- Job: one pole of the charging connection under a self-driving warehouse robot. A floor charger's sprung head presses up against it.
- Current: 35 A at 48 V.
- Charger head: 20 mm across. It lands up to 10 mm to either side and 50 mm lengthwise from the contact's middle.
- Above it: an insulating block, its underside 30 mm above the floor. Two brass sleeves, 10 outside and 6.4 bore, come through it 85 mm either side of the middle and end on the contact's back. One of them carries the current away.
- The other pole lies parallel, 70 mm away between centres. Keep at least 20 mm of air between the two.
- Nothing may hang lower than 20 mm above the floor.
- Surroundings: dust, some dripping water, frequent docking.
- Number: 1,200 a year.

The head and its parking error need a face 40 mm wide and 120 long, free of screw heads. I make the bar 44 x 210. That leaves 26 mm of air to the other pole, and about 156 mm between the two screw heads.

Copper, nickel plated, keeps the touching face from tarnishing. Current does not set the thickness: 44 x 4.76 mm is 209 mm² for 35 A. The screws do. An M6 countersunk head sinks 3.7 mm, so in 4.76 mm stock it lies flush and nothing catches the charger head. The face then stands 25 mm above the floor.

The two holes, 170 apart, pull the bar's back against the brass sleeves. The outline is a plain rectangle with 10 mm corners, laser cut and then countersunk, with no bends.

The model, in FreeCAD:

```python
"""Charge contact. Its touching face looks down and lies on z = 0, which is 25.24 above the floor."""

import FreeCAD as App
import Part
from FreeCAD import Vector

PLATE = 4.76
CLEAR = {3: 3.4, 4: 4.5, 5: 5.5, 6: 6.6, 8: 9, 10: 11}
CONTACT_STUD = 85


def countersunk(shape, d, points, depth):
    """Seats for ISO 10642 heads."""
    for p in points:
        shape = shape.cut(Part.makeCylinder(CLEAR[d] / 2, depth, p))
        shape = shape.cut(Part.makeCone(1.12 * d, d / 2, 0.62 * d, p))
    return shape


half_width = 22
half_length = CONTACT_STUD + 20

part = Part.makeBox(2 * half_width, 2 * half_length, PLATE, Vector(-half_width, -half_length, 0))
corners = [e for e in part.Edges if e.BoundBox.ZLength > PLATE / 2]
part = part.makeFillet(10, corners)
part = countersunk(part, 6, [Vector(0, y, 0) for y in (-CONTACT_STUD, CONTACT_STUD)], PLATE)

result = part.removeSplitter()
Part.show(result)
```
